- The elbow of a bench robot turns on this piece, which also brings in the drive torque: 15 N m at peak.
- Datum: the side face of the elbow's housing, positive outward.
- Housing: recess ø20 × 2.5 deep, six M3 threads on a 27.4 circle.
- Thrust bearing, 35 × 52: lies from 5 to 9 mm, and needs backing at 5 mm over its full face.
- Taper bearing: bore 20, back face at 27.25 mm. It must slide, since a 0.5 mm shim and a retaining disc set its preload. The disc has four M2.5 screws on a 15 circle.
- Drive shaft: ø9.96, entering to 2 mm behind the datum, with a 3 × 3 key 28 mm long standing 1.2 mm out of it. The shaft must be locked lengthwise.
- Belt pull on the shaft: up to 670 N.
- 200 a year; indoors.

Everything here sits on one axis, so the piece is turned from 6061-T6, 29.75 mm long, and then broached and drilled.

A ø56 flange, 5 mm thick, backs the whole thrust washer. Next comes a ø34.96 step that centres the thrust set, then a ø19.98 journal on which the taper bearing slides. The journal ends level with the shim, so the disc clamps solid. A 2 mm pilot enters the deeper recess, so only the flange seats.

The six M3 heads are sunk in the ø34.96 step, between journal and washers, the one place left for them. At peak each screw carries 15 / (6 × 0.0137) = 180 N sideways.

On the key's side, 15 N m at 5 mm radius is 3,000 N over 25 × 1.2 mm, or 100 MPa, which the aluminium bears. A set screw in the flange, opposite the key, locks the shaft.

The model, in build123d:

```python
"""J3 spindle, along x. The datum face lies at x = -22.5, and outward is toward -x."""

import math
from typing import NamedTuple
from build123d import *

LEFT = (-1, 0, 0)
DOWN = (0, 0, -1)
BELOW = (Align.CENTER, Align.CENTER, Align.MAX)
SHOULDER_OFFSET, SHOULDER_HEIGHT = 64.2, 169.8
UPPER_ARM = 305
POSE = {"J1": 0, "J2": -6, "J3": -82, "J4": -15, "J5": 119, "J6": 68, "grip": 42}
J3_SQUARE = 90  # J3 counts from a right-angled elbow
BASE = Location()
TURRET = Rot(0, 0, POSE["J1"])
SHOULDER = TURRET * Pos(0, SHOULDER_OFFSET, SHOULDER_HEIGHT)
ARM = SHOULDER * Rot(-POSE["J2"], 0, 0)
ARM_END = ARM * Pos(0, 0, UPPER_ARM)
ELBOW = ARM_END * Rot(-POSE["J3"] - J3_SQUARE, 0, 0)
FIT = 0.04
SLIDE = 0.02
LEAD_IN = 0.5
SHIM = 0.5  # DIN 988 packs of 0.2 to 0.8 set the preload of J1 to J5, so that their screws clamp solid
CLEARANCE = {2: 2.4, 2.2: 2.6, 2.5: 2.9, 2.9: 3.4, 3: 3.4, 4: 4.5, 5: 5.5, 6: 6.6}
COUNTERBORE = {2.2: 5, 2.5: 4.8, 2.9: 6.2, 3: 6.2, 4: 7.5, 6: 11}
PITCH = {2: 0.4, 2.5: 0.45, 3: 0.5, 4: 0.7, 5: 0.8, 6: 1}
SUNK_HEAD, SUNK_BELOW = 2.24, 0.2  # a countersunk head's diameter in threads, and how far it lies under the face
CAP = "ISO4762"
SUNK = "ISO10642"
SET = "ISO4026"
TAPPING = "TAPPING"
KEY_W = 3
KEY_SUNK = 1.8
KEY_ROOM = 1.4


def polar(radius, angle):
    return radius * math.cos(math.radians(angle)), radius * math.sin(math.radians(angle))


def circle_z(z, diameter, count, start=0, at=(0, 0)):
    """Points evenly spaced about an axis along z."""
    return [(at[0] + x, at[1] + y, z) for x, y in (polar(diameter / 2, start + 360 * k / count) for k in range(count))]


def circle_x(x, diameter, count, start=0):
    """Points evenly spaced about the x axis."""
    return [(x, y, z) for y, z, _ in circle_z(0, diameter, count, start)]


def seats(way, points):
    """Planes at the points, facing that way."""
    return [Plane(point, z_dir=way) for point in points]


def radial(radius, z, angles):
    """Planes that face away from the z axis."""
    return [Plane((*polar(radius, angle), z), z_dir=(*polar(1, angle), 0)) for angle in angles]


class Screws(NamedTuple):
    """A set of like screws. Each seat lies on the outer face of what they hold, grip away from the tapped piece; sink lowers the head.

    All that go into tapped metal are set with medium thread locker.
    """

    name: str
    standard: str
    m: float
    length: float
    body: str
    frame: Location
    seats: list
    grip: float = 0
    sink: float = 0

    @property
    def drop(self):
        return self.sink + SUNK_BELOW * (self.standard == SUNK)

    def places(self, depth=0, frame=BASE):
        return [frame.inverse() * self.frame * Location(seat.offset(-depth)) for seat in self.seats]


class Taper(NamedTuple):
    code: str
    bore: float
    outside: float
    width: float
    cone: float
    cup: float
    rollers: int
    grams: int


J3_BEARING = Taper("30204", 20, 47, 15.25, 14, 12, 15, 120)


class Needle(NamedTuple):
    code: str
    bore: float
    outside: float
    width: float
    needles: int
    grams: int
    washer: float = 0


J3_THRUST = Needle("AXK3552", 35, 52, 4, 24, 28, 1)
SHAFT_FLAT = 2.5  # flat of the 6 mm shafts, from the axis


class Belt(NamedTuple):
    """A toothed belt on two pulleys: the first at the origin, the second along x."""

    form: str
    pitch: float
    teeth: int
    first: int
    second: int
    width: float
    land: float  # under the pitch line
    back: float  # over the pitch line
    tooth: tuple  # half a tooth: along the belt, under the land

    def radius(self, teeth):
        return teeth * self.pitch / (2 * math.pi)

    def outside(self, teeth):
        return round(2 * (self.radius(teeth) - self.land), 2)

    @property
    def centres(self):
        r1, r2, centres = self.radius(self.first), self.radius(self.second), self.pitch * self.teeth
        for _ in range(30):
            lean = math.asin((r1 - r2) / centres)
            centres = (self.pitch * self.teeth - r1 * (math.pi + 2 * lean) - r2 * (math.pi - 2 * lean)) / (2 * math.cos(lean))
        return centres

    @property
    def lean(self):
        return math.asin((self.radius(self.first) - self.radius(self.second)) / self.centres)

    def shift(self, groove):
        """How far along the upper run a tooth lies, if the second pulley has a groove at that angle."""
        return (self.centres * math.cos(self.lean) + self.radius(self.second) * (math.pi / 2 - self.lean - math.radians(groove))) % self.pitch

    def first_groove(self, groove):
        """The angle of a groove of the first pulley, if the second has one at that angle."""
        return math.degrees(math.pi / 2 - self.lean - self.shift(groove) / self.radius(self.first))


J3_BELT = Belt("HTD 5M", 5, 118, 28, 28, 15, 0.57, 1.17, ((0.6, 2.06), (1.4, 1.3), (1.52, 0)))


class Pulley(NamedTuple):
    """A bought pulley. The middle of its teeth lies on z = 0, its hub below. Each belt has one without flanges, over which it slides off."""

    belt: Belt
    bore: float
    flange: float
    hub_d: float
    hub_l: float
    keyed: bool
    grams: int
    material: str = "aluminium 6061"

    @property
    def half(self):
        return self.belt.width / 2 + 0.5 + PULLEY_FLANGE * bool(self.flange)

    @property
    def screw_z(self):
        return -self.half - self.hub_l / 2 if self.hub_l else 0

    @property
    def screw_thread(self):
        """The radii between which the set screw's thread runs: from the hub or a groove, to the keyway or the bore."""
        groove = self.belt.outside(self.belt.first) / 2 - self.belt.tooth[0][1] - 0.1
        return self.hub_d / 2 or groove, self.bore / 2 + KEY_ROOM * self.keyed

    def screw_seat(self, length):
        """The set screw stands on the key, or on the shaft's flat."""
        return radial(length + (self.bore / 2 - KEY_SUNK + KEY_W if self.keyed else SHAFT_FLAT), self.screw_z, [0])


PULLEY_FLANGE = 1
J3_PULLEY = Pulley(J3_BELT, 10, 0, 0, 0, True, 160, "steel C45")
KEY_ACCESS = 3.2
J4_HOUSING_W = 45
J3_FLANGE_X, J3_FLANGE_D, J3_PILOT = -J4_HOUSING_W / 2 - 5, 56, (20, 2)
J3_CUP_X = (-50, J3_FLANGE_X - J3_THRUST.width)
J3_CUP_BACK = J3_CUP_X[1] - 3
J3_CONE_BACK = J3_CUP_BACK - J3_BEARING.width
J3_SPINDLE_END = J3_CONE_BACK - SHIM
RETAINER_T = 3
J3_SHAFT_D = J3_PULLEY.bore
KEY_TOP = J3_SHAFT_D / 2 + KEY_ROOM
J3_SHAFT_X = (-76.5, -J4_HOUSING_W / 2 + J3_PILOT[1])
J3_SHOULDER_X = J3_CUP_X[1] - 1
J3_SPINDLE = [(J3_SPINDLE_END, J3_SHAFT_D, LEAD_IN), (J3_SPINDLE_END, J3_BEARING.bore - SLIDE, LEAD_IN), (J3_SHOULDER_X, J3_BEARING.bore - SLIDE), (J3_SHOULDER_X, J3_THRUST.bore - FIT, LEAD_IN), (J3_FLANGE_X, J3_THRUST.bore - FIT),
              (J3_FLANGE_X, J3_FLANGE_D, LEAD_IN), (-J4_HOUSING_W / 2, J3_FLANGE_D, LEAD_IN), (-J4_HOUSING_W / 2, J3_PILOT[0] - FIT), (J3_SHAFT_X[1], J3_PILOT[0] - FIT, LEAD_IN), (J3_SHAFT_X[1], J3_SHAFT_D, LEAD_IN)]
J3_FLANGE_SCREWS = Screws("J3 flange screw", CAP, 3, 12, "elbow", ELBOW, seats(LEFT, circle_x(J3_SHOULDER_X, 27.4, 6)), -J4_HOUSING_W / 2 - J3_SHOULDER_X, 3.2)  # inside the thrust washers
RETAINER_SCREWS = Screws("J3 retainer screw", CAP, 2.5, 8, "elbow", ELBOW, seats(LEFT, circle_x(J3_SPINDLE_END - RETAINER_T, 15, 4, 45)), RETAINER_T)
J3_SHAFT_SCREW = Screws("J3 shaft screw", SET, 3, 6, "elbow", ELBOW, seats(DOWN, [((J3_FLANGE_X - J4_HOUSING_W / 2) / 2, 0, -(J3_SHAFT_D - FIT) / 2 - 6)]))


def block(xs, ys, zs, mode=Mode.ADD):
    with Locations((sum(xs) / 2, sum(ys) / 2, sum(zs) / 2)):
        Box(abs(xs[1] - xs[0]), abs(ys[1] - ys[0]), abs(zs[1] - zs[0]), mode=mode)


def holes(places, diameter, depth, lead_in=0):
    """Flat-bottomed holes, down from each place."""
    with Locations(*places):
        Cylinder(diameter / 2, depth, align=BELOW, mode=Mode.SUBTRACT)
        if lead_in:
            Cone(diameter / 2, diameter / 2 + lead_in, lead_in, align=BELOW, mode=Mode.SUBTRACT)


def clearance_holes(screws, frame, depth=None):
    """Holes for the shanks, with countersinks or counterbores for the heads."""
    hole = CLEARANCE[screws.m]
    holes(screws.places(0, frame), hole, depth or screws.grip, (SUNK_HEAD * screws.m - hole) / 2 + SUNK_BELOW if screws.standard == SUNK else 0)
    if screws.sink:
        holes(screws.places(0, frame), COUNTERBORE[screws.m], screws.sink)


def tapped_holes(screws, frame, depth=None):
    """Threads for the screws, three pitches deeper than they reach; pilot holes for tapping screws."""
    reach = screws.length + screws.drop - screws.grip
    if screws.standard == TAPPING:
        holes(screws.places(screws.grip, frame), round(0.8 * screws.m, 1), depth or reach + 1.5)
    else:
        holes(screws.places(screws.grip, frame), screws.m, depth or round(reach + 3 * PITCH[screws.m], 1))


def set_screw_holes(screws, frame, outward, inward=1.5):
    """Radial threads, from that far outward of the screws to that far past their tips."""
    holes(screws.places(-outward, frame), screws.m, outward + screws.length + inward)


def corners(profile):
    """A turned profile of (position, diameter, chamfer) as points (position, radius)."""
    points = [Vector(step[0], step[1] / 2) for step in profile]
    result = []
    for k, (step, point) in enumerate(zip(profile, points)):
        neighbours = (points[k - 1], points[(k + 1) % len(points)])
        result += [point + (other - point).normalized() * step[2] for other in neighbours] if len(step) > 2 else [point]
    return [(round(point.X, 4), round(point.Y, 4)) for point in result]


def turned(profile, axis=Axis.Z, mode=Mode.ADD):
    with BuildSketch(Plane.XY if axis == Axis.X else Plane.ZX) as section:
        with BuildLine():
            Polyline(*corners(profile), close=True)
        make_face()
    revolve(section.sketch, axis=axis, mode=mode)


with BuildPart() as spindle:
    turned(J3_SPINDLE, Axis.X)
    block((J3_SPINDLE_END, J3_SHAFT_X[1]), (-KEY_W / 2, KEY_W / 2), (0, KEY_TOP), Mode.SUBTRACT)
    clearance_holes(J3_FLANGE_SCREWS, ELBOW)
    tapped_holes(RETAINER_SCREWS, ELBOW)
    set_screw_holes(J3_SHAFT_SCREW, ELBOW, 2)
    holes(J3_SHAFT_SCREW.places(-2 - J3_FLANGE_D / 2, ELBOW), KEY_ACCESS, J3_FLANGE_D / 2)

result = spindle.part
```
